A metal-cutting saw stands on two upright side panels of thin steel. This part joins the panels at one end of the stand and closes the opening between them. Heights are from the floor, depths from the stand's outer end.
- The panels' flanges face each other 370 mm apart and reach 36 mm in.
- Each flange has three 9 mm holes, 23 mm in, at heights of 80, 313 and 546 mm.
- The saw's base rests on the side panels at 626 mm and must not rock.
- A bar being shoved home pushes the top of the stand from one panel toward the other with 400 N. Two of these parts share that.
- Nothing may stand out past the outer end, where people walk.
- Customers' lifting gear is modest, so weight counts.
- Workshop air, splashes of coolant.
- 4,000 a year.

The side push decides the form. A flat panel between the two sides takes it in its own plane: 200 N x 626 / 370 = 340 N along each seam, or about 115 N for each of three bolts. Sheet of 1.52 mm is plenty for that, and the panel weighs about 3.2 kg. Sheet twice as thick would add as much again to each end.

It is cut from DC01 by laser and bent twice, which needs no tools of its own at 4,000 a year. Bare DC01 would rust under the coolant, so the panel is powder coated. The two 31 mm flanges lie against those of the side panels and leave 8.5 mm of metal between each 9 mm hole and the edge. The face sits 5 mm behind the stand's outer end, so nothing protrudes.

The panel is 622 mm high, 4 mm less than the sides: it ends 2 mm below their top and 2 mm above the floor. A panel that is short at the top only, 624 mm high, also bolts on upside down, and its top then comes level with the sides at 626 mm. With the 1 mm of play in the bolt holes it can stand proud of them, and the base rocks on it. Short at both edges, with the holes 78, 311 and 544 mm above the lower one, the panel is the same either way up. Even with that play it stays at least 1 mm below the base, which bears on the side panels alone. Both flanges have the same holes, so one part serves either end.

The part in build123d (millimetres):

```python
"""Stand end. Origin on the floor, in the middle of the stand; the stand's outer end is at x = -250."""

from build123d import *

CUT = Mode.SUBTRACT
Z = Vector(0, 0, 1)
SHEET_THIN = 1.52
CLEAR = {3: 3.4, 4: 4.5, 5: 5.5, 6: 6.6, 8: 9, 10: 11, 12: 13.5}
STAND_L = 500
STAND_W = 490
STAND_H = 626
STAND_RETURN, STAND_SEAM, STAND_RECESS = 60, 36, 5
SEAM_BOLT_X, SEAM_BOLT_Z = 227, (80, 313, 546)


def across(axis, start, end, frame):
    low, high = sorted((start, end))
    plane = {"X": Plane.YZ.offset(low), "Y": Plane.XZ.offset(-high), "Z": Plane.XY.offset(low)}[axis]
    return Plane(frame * plane.location) if frame else plane


def outline(points, radius=0):
    """A polygon as a face; a third number in a point is that corner's radius."""
    flat = [p[:2] for p in points]
    area = sum(a[0] * b[1] - a[1] * b[0] for a, b in zip(flat, flat[1:] + flat[:1]))
    face = Face(Wire.make_polygon(flat if area > 0 else flat[::-1]))
    for p in points:
        if r := p[2] if len(p) > 2 else radius:
            face = face.fillet_2d(r, [face.vertices().sort_by_distance((*p[:2], 0))[0]])
    return face


def prism(axis, points, start, end, mode=Mode.ADD, radius=0, frame=None):
    with BuildSketch(across(axis, start, end, frame)) as section:
        add(outline(points, radius))
    extrude(section.sketch, abs(end - start), mode=mode)


def boss(axis, d, start, end, places=((0, 0),), mode=Mode.ADD, frame=None):
    with BuildSketch(across(axis, start, end, frame)) as section:
        with Locations(*places):
            Circle(d / 2)
    extrude(section.sketch, abs(end - start), mode=mode)


def holes(axis, d, start, end, places=((0, 0),), frame=None):
    boss(axis, d, start, end, places, CUT, frame)


def folded(axis, line, t, start, end):
    """Sheet of thickness t to the left of line, bent at its corners with an inside radius of t."""
    line = [Vector(*p) for p in line]
    runs = [(b - a).normalized() for a, b in zip(line, line[1:])]
    near, far = [], []
    for p, a, b in zip(line, runs[:1] + runs, runs + runs[-1:]):
        turn, q = a.cross(b).Z, p + Z.cross(a + b) * (t / (1 + a.dot(b)))
        radii = (0, 0) if abs(turn) < 1e-6 else (2 * t, t) if turn > 0 else (t, 2 * t)
        near.append((p.X, p.Y, radii[0]))
        far.append((q.X, q.Y, radii[1]))
    prism(axis, near + far[::-1], start, end)


SEAM_Y = STAND_W / 2 - STAND_RETURN

face, edge = STAND_RECESS - STAND_L / 2, STAND_SEAM - STAND_L / 2
with BuildPart() as panel:
    folded("Z", [(edge, SEAM_Y), (face, SEAM_Y), (face, -SEAM_Y), (edge, -SEAM_Y)], SHEET_THIN, 2, STAND_H - 2)  # short at both edges, so that it fits either way up
    holes("Y", CLEAR[8], -SEAM_Y, SEAM_Y, [(-SEAM_BOLT_X, z) for z in SEAM_BOLT_Z])

result = panel.part
```
